On each upright arm of a pool cleaner's handle, a trim panel hides the fixings and clamps the arm's outer shell to its inner frame. Heights are from the handle's pivot, distances from the machine's middle. The arm's outer face bulges gently, at 217 mm where the height is 96 and 225 mm where it is 178; its half width grows from 17 mm at height 75 to 30 mm at 240. The shell can be recessed by 1.2 mm and pierced, but leaves its own mould at 45° upward and outward. The frame offers two flat seats facing outward, at (204.2, 96) and (207.2, 178), for 3.5 mm tapping screws driven from inside. Expect sun, chlorine and knocks against pool edges; 40,000 a year.

Screws from the inner face leave the visible side clean, so the panel carries its own bosses. They are 7 mm across with 2.7 mm pilots, and reach 13 and 17 mm inward through the shell, toward the frame's seats. Tightening the screws draws the panel's skin onto the shell and the shell onto the frame. Bosses that reached the seats would land there while the skin is still 0.05 mm off the floor of the 1.2 mm recess, and the shell would stay loose. So both bosses end 0.4 mm short of the seats, with their tips at 204.6 and 207.6 mm from the middle. Then 0.35 mm stays free under each boss when the skin lies on the shell, and the screws' pull goes through the shell.

ASA suits a part that faces the sun. The skin is 1.65 mm thick: 1.2 mm sinks into the recess and 0.45 mm stands proud, so a small mismatch in height doesn't show as a step. It follows the arm's bulge.

The outline is a teardrop that widens with the arm, from 7 mm radius at the foot to 18 mm at the top. Its upper edge slants at 45°, because the matching edge of the recess must slide out of the shell's mould that way. The toe ends in a flat 0.5 mm deep, where the gate's stub can stand without touching the recess.

The part in FreeCAD (millimetres):

```python
"""Arm panel."""

import math
import FreeCAD as App
import Part
from FreeCAD import Vector

DRAFT = 0.6
SLOPE = math.tan(math.radians(DRAFT))
GATE_FLAT = 0.5                                     # the gate's stub stands on a flat this deep
BOTH = (1, -1)
SMALL_PILOT = 2.7
SMALL_BOSS = 7
HANDLE_ROWS = [
    (172, 12, 187, 12, 0.55, 11, 0.30), (173, 29, 196, 29, 0.60, 13, 0.34), (185, 50, 207, 50, 0.58, 15, 0.34),
    (193, 75, 214, 75, 0.52, 17, 0.26), (194, 100, 218, 100, 0.50, 19, 0.20), (191, 138, 222, 142, 0.52, 23, 0.18),
    (186, 167, 225, 184, 0.54, 26, 0.16), (180, 185, 227, 222, 0.55, 29, 0.12), (173, 196, 222, 261, 0.62, 30, 0.08),
    (162, 204, 188, 273, 0.54, 30, 0.06), (143, 209, 141, 274, 0.51, 30, 0.08), (118, 211, 100, 269, 0.47, 29, 0.16),
    (92, 213, 57, 248, 0.42, 26, 0.30)]
HANDLE_FULL = 2.8
PANEL_TOP, PANEL_FOOT = (240, 18), (71, 7)          # height and radius of each round end
PANEL_Y, PANEL_DEPTH = 222, 1.2
ARM_SCREWS = ((96, 202), (178, 205))                # height, and where the head bears


def peg(d, root, tip, z):
    """A drafted boss or core pin along y at height z that is d across at its tip."""
    length = abs(tip - root)
    return Part.makeCone(d / 2 + SLOPE * length, d / 2, length, Vector(0, root, z), Vector(0, tip - root, 0))


def running_sum(values):
    sums = [0]
    for value in values:
        sums.append(sums[-1] + value)
    return sums


def blend(rows, count):
    """Rows at even steps, on smooth curves through the given ones."""
    steps = [max(math.dist(a[:2], b[:2]), math.dist(a[2:4], b[2:4])) for a, b in zip(rows, rows[1:])]
    rates = [[(v - u) / h for u, v in zip(a, b)] for a, b, h in zip(rows, rows[1:], steps)]
    slopes = [rates[0], *([2 * p * q / (p + q) if p * q > 0 else 0 for p, q in zip(a, b)] for a, b in zip(rates, rates[1:])), rates[-1]]
    starts, out = running_sum(steps), []
    for i in range(count):
        s = starts[-1] * i / (count - 1)
        k = min(sum(start <= s for start in starts), len(steps)) - 1
        t, h = (s - starts[k]) / steps[k], steps[k]
        out.append([(1 + 2 * t) * (1 - t) ** 2 * a + t * (1 - t) ** 2 * h * p + t * t * (3 - 2 * t) * b + t * t * (t - 1) * h * q
                    for a, b, p, q in zip(rows[k], rows[k + 1], slopes[k], slopes[k + 1])])
    return out


def spline(points, start, end):
    """A cubic spline that meets the points at parameters 0, 1, 2 and so on, with the given derivatives at its ends."""
    n = len(points) - 1
    first, last = points[0] + start * (1 / 3), points[-1] - end * (1 / 3)
    sweep = [(0, first)]
    for k in range(1, n):
        before, after = 3 if k == 1 else 2, 3 if k == n - 1 else 2
        u, d = sweep[-1]
        pivot = 12 - before - after - before * u
        sweep.append((after / pivot, (points[k] * 12 - d * before) * (1 / pivot)))
    poles = [points[-1], last]                      # from the end back to the start
    for u, d in reversed(sweep[1:]):
        poles.append(d - poles[-1] * u)
    poles += [first, points[0]]
    curve = Part.BSplineCurve()
    curve.buildFromPolesMultsKnots(poles[::-1], [4] + [1] * (n - 1) + [4], [float(k) for k in range(n + 1)], False, 3)
    return curve.toShape()


def vault(foot, across, up, wide, high, full, lean):
    """Half a section, from one edge of a seam over the crest to the other and straight back. full: 2 is an ellipse, 6 nearly square; lean is the draft at the seam."""
    fine = []
    for k in range(201):
        c, s = math.cos(k * math.pi / 200), math.sin(k * math.pi / 200) * (0 < k < 200)
        rise = s ** (2 / full)
        fine.append(foot + across * ((wide - lean * high * rise) * math.copysign(abs(c) ** (2 / full), c)) + up * (high * rise))
    run = running_sum([(b - a).Length for a, b in zip(fine, fine[1:])])
    points = [fine[0]]
    for k in range(1, 14):
        s = run[-1] * k / 14
        i = sum(r <= s for r in run) - 1
        points.append(fine[i] + (fine[i + 1] - fine[i]) * ((s - run[i]) / (run[i + 1] - run[i])))
    points.append(fine[-1])
    ways = [(up * way - across * lean).normalize() * (run[-1] / 14) for way in BOTH]
    return Part.Wire([spline(points, *ways), Part.makeLine(points[-1], points[0])])


def handle_rows(count=30):
    """Seam point, outward direction, depth of the outer half, half width, side draft, and how much a wall grows where the section lies aslant."""
    rows, out = blend(HANDLE_ROWS, count), []
    for k, (iy, iz, oy, oz, share, wide, lean) in enumerate(rows):
        inner, outer = Vector(0, iy, iz), Vector(0, oy, oz)
        up, deep = (outer - inner).normalize(), (outer - inner).Length
        a, b = rows[max(k - 1, 0)], rows[min(k + 1, count - 1)]
        aslant = 1 / Vector(0, b[2] - a[2], b[3] - a[3]).normalize().cross(up).Length
        out.append((inner + up * (deep * share), up, deep * (1 - share), wide, lean, aslant))
    return out


def handle_vault(row, wall=0.0, past=0.0):
    seam, up, blue, wide, lean, aslant = row
    high = blue - wall * aslant + past
    return vault(seam - up * past, Vector(1, 0, 0), up, wide - wall, high, HANDLE_FULL, lean)


def handle_body(wall=0.0):
    """The half of an arm outside its seam; with a wall, the room inside, which runs past the seam and both ends."""
    rows, past = handle_rows(), max(wall / 2, 0)
    for end, before in ((0, 1), (-1, -2)):
        rows[end] = (rows[end][0] + (rows[end][0] - rows[before][0]).normalize() * (past / 2), *rows[end][1:])
    return Part.makeLoft([handle_vault(row, wall, past) for row in rows], True, False, False, 8)


def teardrop():
    """The panel's outline, run through the arm's outer face; its upper edge slants as the arm's outer shell leaves its mould."""
    (top, big), (foot, small) = PANEL_TOP, PANEL_FOOT
    rims = []
    for out in (-20, 20):
        y = PANEL_Y + out
        tilt = math.asin((big - small) / (top + out - foot))
        c, s = math.cos(tilt), math.sin(tilt)
        head = [Vector(big * c, y, top + out - big * s), Vector(0, y, top + out + big), Vector(-big * c, y, top + out - big * s)]
        toe = [Vector(-small * c, y, foot - small * s), Vector(0, y, foot - small), Vector(small * c, y, foot - small * s)]
        rims.append(Part.Wire([
            Part.Arc(*head).toShape(),
            Part.makeLine(head[2], toe[0]),
            Part.Arc(*toe).toShape(),
            Part.makeLine(toe[2], head[0])]))
    return Part.makeLoft(rims, True, True)


def arm_face(z):
    """Distance of the arm's outer face from the middle plane at that height."""
    a, b = next((a, b) for a, b in zip(HANDLE_ROWS, HANDLE_ROWS[1:]) if b[3] >= z)
    return a[2] + (b[2] - a[2]) * (z - a[3]) / (b[3] - a[3])


skin = handle_body(-0.5).common(teardrop())
skin = skin.cut(Part.makeBox(40, 60, PANEL_FOOT[0] - PANEL_FOOT[1] + GATE_FLAT, Vector(-20, 190, 0)))

panel = skin.cut(handle_body(PANEL_DEPTH - 0.05))
for z, y in ARM_SCREWS:
    face = arm_face(z)
    panel = panel.fuse(peg(SMALL_BOSS, face - 0.3, y + 2.6, z)).removeSplitter()  # ends 0.4 short of the frame's seat, so that the skin clamps the shell
    panel = panel.cut(peg(SMALL_PILOT, y, face - 1.8, z))

result = panel
Part.show(result)
```
